This ring locks a bearing into a cap and centres the motor kit on the same axis. Depths run inward from the cap's motor face.
- Cap: recess 42 mm across, 3 deep; M36 x 1.5 thread from 3 to 10; plain 36.3 mm bore to 16.
- Bearing: outer ring 22 mm, front face 15.5 deep; press only outside 18.4 mm diameter.
- Motor kit: centres on 42 mm, standing 3 mm out of the face; 32 mm opening.
- A turning hub, 30 mm across, reaches 1 mm deep; behind it turns a 12 mm sleeve.
- Assembly spanner: four 3 mm pins on a 37 mm circle.
- Axial load 300 N; indoors.
- 5,000 a year.

Centring and thread must share one axis, so I turn collar, thread and nose from 6061 bar in a single chucking. Casting would still leave all of these faces to cut.

The ring has to stop on the bearing and nowhere else. Its collar is 5.6 mm long, of which 3 mm stands out, so 0.4 mm stays free at the bottom of the recess. The nose, 21.6 mm outside and 18.5 inside, presses on the outer race alone.

About 3.8 mm of full thread engages. At 300 N that is 300 / (π x 36 x 3.8 / 2) = 1.4 MPa in shear, so the thread can be this short.

The 32 mm bore is 4.6 mm deep and clears the hub by 1 mm around and 0.6 mm behind. It then steps to 28 mm, which leaves wall under the thread. The spanner holes are 2.5 mm deep and 3.2 mm across. At 3 mm, the same as the pins, the spanner would have no play and its four pins wouldn't go in together. The wider holes still leave 0.9 mm of wall toward the bore and toward the rim. Anodising protects the face that users see.

CAD program (CadQuery, mm):

```python
"""Bearing ring. The motor's centring ring, which also clamps the fixed bearing. Its face is z = 0."""

from math import radians, tan
import cadquery as cq

LEAD_IN = 0.3
DRILL_POINT = 118
SHOULDER_D = 18.5
RING_D, RING_BORE, RING_PROUD = 42, 32, 3
PIN_HOLE_D, PIN_HOLE_PCD = 3.2, 37  # 0.2 of play for the spanner's 3 mm pins
PIN_HOLE_DEPTH = 2.5
RING_PLAY, RING_THREAD, RING_RELIEF_D, RING_RELIEF_W = 0.04, 36, 33.8, 2.5
RING_COLLAR_L, RING_NOSE_D, RING_NOSE_L = 5.6, 21.6, 2.5
RING_RECESS_DEPTH, RING_STEP_D, RING_STEP_DEPTH = 4.6, 28, 12
FIXED_Y = 15.5
RING_L = RING_PROUD + FIXED_Y


def slope(length, degrees):
    return length * tan(radians(degrees))


def turned(corners):
    """A round piece from its half section (radius, z)."""
    return cq.Workplane("XZ").polyline(corners).close().revolve(360, (0, 0, 0), (0, 1, 0))


def drilled(d, depth):
    """A hole down from z = 0 with the drill's point."""
    tip = depth + slope(d / 2, 90 - DRILL_POINT / 2)
    return turned([(0, 0), (d / 2, 0), (d / 2, -depth), (0, -tip)])


collar, thread, relief, edge = (RING_D - RING_PLAY) / 2, RING_THREAD / 2, RING_RELIEF_D / 2, LEAD_IN
start, shoulder = RING_COLLAR_L + RING_RELIEF_W, RING_L - RING_NOSE_L
section = [
    (RING_BORE / 2, 0), (collar - edge, 0), (collar, -edge), (collar, edge - RING_COLLAR_L), (collar - edge, -RING_COLLAR_L),
    (relief, -RING_COLLAR_L), (relief, -start), (thread, relief - thread - start), (thread, thread - relief - shoulder), (relief, -shoulder),
    (RING_NOSE_D / 2, -shoulder), (RING_NOSE_D / 2, -RING_L), (SHOULDER_D / 2, -RING_L), (SHOULDER_D / 2, -RING_STEP_DEPTH),
    (RING_STEP_D / 2, -RING_STEP_DEPTH), (RING_STEP_D / 2, -RING_RECESS_DEPTH), (RING_BORE / 2, -RING_RECESS_DEPTH),
]
pin_hole = drilled(PIN_HOLE_D, PIN_HOLE_DEPTH).val()
pin_holes = cq.Workplane("XY").polarArray(PIN_HOLE_PCD / 2, 0, 360, 4).eachpoint(lambda loc: pin_hole.moved(loc))

result = turned(section).cut(pin_holes)
```
